A toy robot of 132 g rolls on two wheels and leans on one of two sliding buttons, at the front or the back. Please design the button, one part for both places. We need 400,000 a year.

Each button sits on the end of a tube under the ABS base. The tube is 5.6 mm outside, with a 3.12 mm bore at least 3.2 mm deep. Take the tube's end as datum. At the back the floor is 2.6 mm below it and the button must touch. At the front the floor is 3.8 mm below, and the button must leave 1.2 mm. The base's wall leaves 8.8 mm across for it.

It slides on tables and hard floors at 0.5 m/s in any direction, over small joints and crumbs, under at most 1.3 N. It must never drop out in a child's hands.

The button has to slide, step over small edges and stay in for good. Acetal would slide better but is hard to glue. ABS bonds well to the ABS base, and at 1.3 N the drag is only about 1.3 x 0.3 = 0.4 N, so I mould it in ABS.

It is 2.6 mm high, as the rear place demands; the front place then has its 1.2 mm. The underside is a shallow cone with a 2 mm flat in the middle, and its rounded flank rides up over a joint from any side. At 8 mm across it covers the tube's end and clears the base's wall.

A 3 mm peg, 2.7 mm long with a chamfered tip, enters the bore with 0.12 mm of clearance for the glue and does not reach the bottom. The mould parts at the seat, so no parting line touches the floor.

The model, in build123d:

```python
"""Glide: the sliding button, peg upward. z = 0 is its underside; the tube's end, the brief's datum, lies at z = GLIDE_SEAT."""

import math
from build123d import *

DRAFT = 1.0
RIB_DRAFT = 0.6
GLIDE_D = 8
GLIDE_PEG = 3
GLIDE_SEAT = 2.6


def spot(axis, level, u, v):
    return Vector(*{"x": (level, u, v), "y": (u, level, v), "z": (u, v, level)}[axis])


def sketch(axis, level, corners, inset=0):
    """Start, middle, end and centre of each corner of an outline that is moved inward by inset."""
    flat = [Vector(c[0], c[1]) for c in corners]
    way = math.copysign(1, sum(a.cross(b).Z for a, b in zip(flat, flat[1:] + flat[:1])))
    arcs = []
    for k, (point, corner) in enumerate(zip(flat, corners)):
        a, b = (point - flat[k - 1]).normalized(), (flat[(k + 1) % len(flat)] - point).normalized()
        left = [Vector(-t.Y, t.X) for t in (a, b)]
        point += (left[0] + left[1]) * (way * inset / (1 + a.dot(b)))
        turn = math.atan2(a.cross(b).Z, a.dot(b))
        hand = math.copysign(1, turn)
        radius = max(corner[2] - inset * way * hand, 0.2) if len(corner) > 2 and corner[2] else 0
        reach = radius * math.tan(abs(turn) / 2)
        centre = point - a * reach + left[0] * (radius * hand)
        middle = centre + (point - centre).normalized() * radius if radius else point
        arcs.append([spot(axis, level, p.X, p.Y) for p in (point - a * reach, middle, point + b * reach, centre)])
    return arcs


def lean(depth, draft=DRAFT):
    return abs(depth) * math.tan(math.radians(draft))


def revolved(axis, at, profile):
    """A solid of revolution through (diameter, level) points; a third number rounds that corner."""
    corners = [*([(0, profile[0][1])] if profile[0][0] else []), *((p[0] / 2, *p[1:]) for p in profile), *([(0, profile[-1][1])] if profile[-1][0] else [])]
    arcs = [[spot(axis, p.Y, at[0] + p.X, at[1]) for p in arc] for arc in sketch("z", 0, corners)]
    edges = [Edge.make_three_point_arc(*arc[:3]) for arc in arcs if (arc[2] - arc[0]).length > 1e-6]
    edges += [Edge.make_line(a[2], b[0]) for a, b in zip(arcs, arcs[1:] + arcs[:1])]
    return Solid.revolve(Face(Wire(edges)), 360, Axis(spot(axis, 0, *at), spot(axis, 1, 0, 0)))


def post(axis, at, d, tip, root, draft=RIB_DRAFT, chamfer=0):
    """A boss or a core pin that is d across at its tip and widens toward its root."""
    nose = [(d - 2 * chamfer, tip), (d, tip + math.copysign(chamfer, root - tip))] if chamfer else [(d, tip)]
    return revolved(axis, at, [*nose, (d + 2 * lean(root - tip, draft), root)])


with BuildPart() as glide:
    add(revolved("z", (0, 0), [(2, 0), (GLIDE_D - 0.6, 0.7, 1.2), (GLIDE_D, GLIDE_SEAT)]))
    add(post("z", (0, 0), GLIDE_PEG, GLIDE_SEAT + 2.7, GLIDE_SEAT, 0, 0.3))

result = glide.part
```
